Technicians reach the lowest drive board of a robot arm through the underside of its base. This part closes that opening. Datum: the base's vertical axis and its foot face.

- A recess, 227 mm across and 4 mm deep, surrounds the 206 mm opening.
- A foam ring lies in the recess, 1.5 mm thick when free and 1 mm when closed.
- Eight M3 button-head screws, 6 mm long, on a 216 mm circle, the first at 0°.
- The pedestal below has a 228 mm hole, through which the cover must pass.
- No load except the foam's pressure.
- Coolant mist; no coating that needs upkeep.
- 400 a year.

The cover only has to press on soft foam and keep mist out, so a flat disc is enough. I take 5052 aluminium, which resists corrosion bare, and cut it by laser in one step with its holes.

At 226 mm across it has 0.5 mm of play all round in the recess and drops through the 228 mm hole in the pedestal. It is 1.5 mm thick. With the foam closed to 1 mm, its outer face lies 1.5 mm inside the foot face. Only the screw heads stand out, by about 0.15 mm, into the pedestal's hole.

The eight 3.4 mm holes stand about 83 mm apart. Whether the disc stays flat enough between them for the foam to seal is to be tested with water spray; the foam's 0.5 mm of squeeze is the reserve.

CAD program (CadQuery, mm):

```python
"""Base cover. Its outer face is at z = 0, which lies 1.5 mm above the base's foot face; z points up into the base."""

import cadquery as cq

CLEARANCE = {2: 2.4, 2.5: 2.9, 3: 3.4, 4: 4.5, 5: 5.5, 6: 6.6, 8: 9, 10: 11, 12: 13.5}
COVER_D = 226
COVER_T = 1.5
COVER_PCD = 216
COVER_SCREW = 3
COVER_SCREWS = 8

cover = (
    cq.Workplane("XY")
    .circle(COVER_D / 2)
    .polarArray(COVER_PCD / 2, 0, 360, COVER_SCREWS)
    .circle(CLEARANCE[COVER_SCREW] / 2)
    .extrude(COVER_T)
)

result = cover
```
